To empty a pool robot, the owner pulls out its filter basket by this bar. It sits on two posts of the basket's cover, 52 mm apart, whose heads measure 14 mm across the bar and 11 mm along it. From the tops of their heads down the posts widen, the front one by 0.47 mm across the bar for each mm down. Taking the heads' top faces as datum, the cover's plate is 30 mm below and the closed lid bears on the bar 10.4 mm above. Ribs of the lid leave about 21 mm of width. A 2.9 mm screw comes up through each head, which is 2 mm thick, and reaches 7.5 mm beyond it.

A full basket that is still draining pulls with 35 N. Fingers need at least 25 mm below the bar. It should be see-through like the lid; 30,000 a year.

With the lid's height fixed, finger room decides the section: the bar may hang only a little below the post heads. It is a channel, open below, 18.4 mm wide and 11.9 mm high. Its lower edge lies 1.5 mm under the heads' tops, which leaves 28.5 mm for the fingers.

Clear PC is injection moulded, parted 0.5 mm above that lower edge, where its rounding ends, and gated at the rear end. The top is 2.5 mm thick and the sides 1.8 mm. Lifting 35 N between the posts gives 35 x 52/4 = 455 N mm, or about 4 MPa.

The channel fits over both heads with 0.4 mm of room on each side at their tops and only about 0.15 mm near its lower edge, where the front post is already 14.5 mm wide, so they take side loads off the screws. Two inner bosses have pilot holes 8.4 mm deep. The upper edges are rounded by 3 mm for the hand, and the lower edges, on which the fingers pull, by 0.5 mm inside and out. Square ones would press into the fingers, have the parting line and its flash right on them, and leave only 0.05 mm of room at the front post.

CAD program (build123d, mm):

```python
"""Basket handle. A bar over the two posts of the basket's cover; it leaves 28.5 mm for the fingers.

z = 0 is its lower edge, 1.5 mm under the tops of the post heads; y runs along it toward the rear.
"""

import math
from build123d import *

THIN = 2.5
DRAFT = 0.6
UP = (0, 0, 1)
RIGHT = (1, 0, 0)
BACK = (0, 1, 0)
SMALL_PILOT = 2.3
SMALL_BOSS = 6.5
HANDLE_W, HANDLE_Z, HANDLE_TOP, HANDLE_WALL = 18.4, 180.5, 192.4, 2  # heights are measured in the robot; the closed lid bears on the handle, and so holds the basket down
COVER_POSTS, POST_TOP, POST_HEAD = [(-76, 29, 16), (-24, 22, 14)], 182, (14, 11)  # y and foot of the posts under the handle


def lean(length, angle=DRAFT):
    return length * math.tan(math.radians(angle))


def facing(at, way):
    return Plane(origin=at, x_dir=BACK if abs(way[0]) == 1 else RIGHT, z_dir=way)


def peg(at, d, length, way=UP, draft=DRAFT):
    """A round boss or core pin, d across at its start, that narrows along way."""
    if not draft:
        return Solid.make_cylinder(d / 2, length, facing(at, way))
    return Solid.make_cone(d / 2, d / 2 - lean(length, draft), length, facing(at, way))


def pad(at, w, h, length, way=UP, r=0, draft=DRAFT):
    """A rectangular boss, rib or pocket, w by h at its start, that narrows along way."""
    with BuildPart() as block:
        with BuildSketch(facing(at, way)):
            RectangleRounded(w, h, r) if r else Rectangle(w, h)
        extrude(amount=length, taper=draft)
    return block.part


(front, _, _), (rear, _, _), height = *COVER_POSTS, HANDLE_TOP - HANDLE_Z
length, middle = rear - front + POST_HEAD[1] + HANDLE_W - POST_HEAD[0], (0, (front + rear) / 2, 0)
with BuildPart() as handle:
    add(pad(middle, HANDLE_W, length, height, r=4.5, draft=1))
    fillet(handle.faces().sort_by(Axis.Z)[-1].edges(), 3)
    add(pad(middle, HANDLE_W - 2 * HANDLE_WALL + 0.4, length - 2 * HANDLE_WALL + 0.4, height - THIN, r=2.7, draft=1), mode=Mode.SUBTRACT)
    fillet(handle.faces().sort_by(Axis.Z)[0].edges(), 0.5)  # the fingers pull on these edges; the mould parts where the outer rounding ends
    add([peg((0, y, POST_TOP - HANDLE_Z), SMALL_BOSS - 0.3, HANDLE_TOP - POST_TOP - 1, draft=-1) for y in (front, rear)])
    add([peg((0, y, POST_TOP - HANDLE_Z), SMALL_PILOT + 0.1, 8.4) for y in (front, rear)], mode=Mode.SUBTRACT)

result = handle.part
```
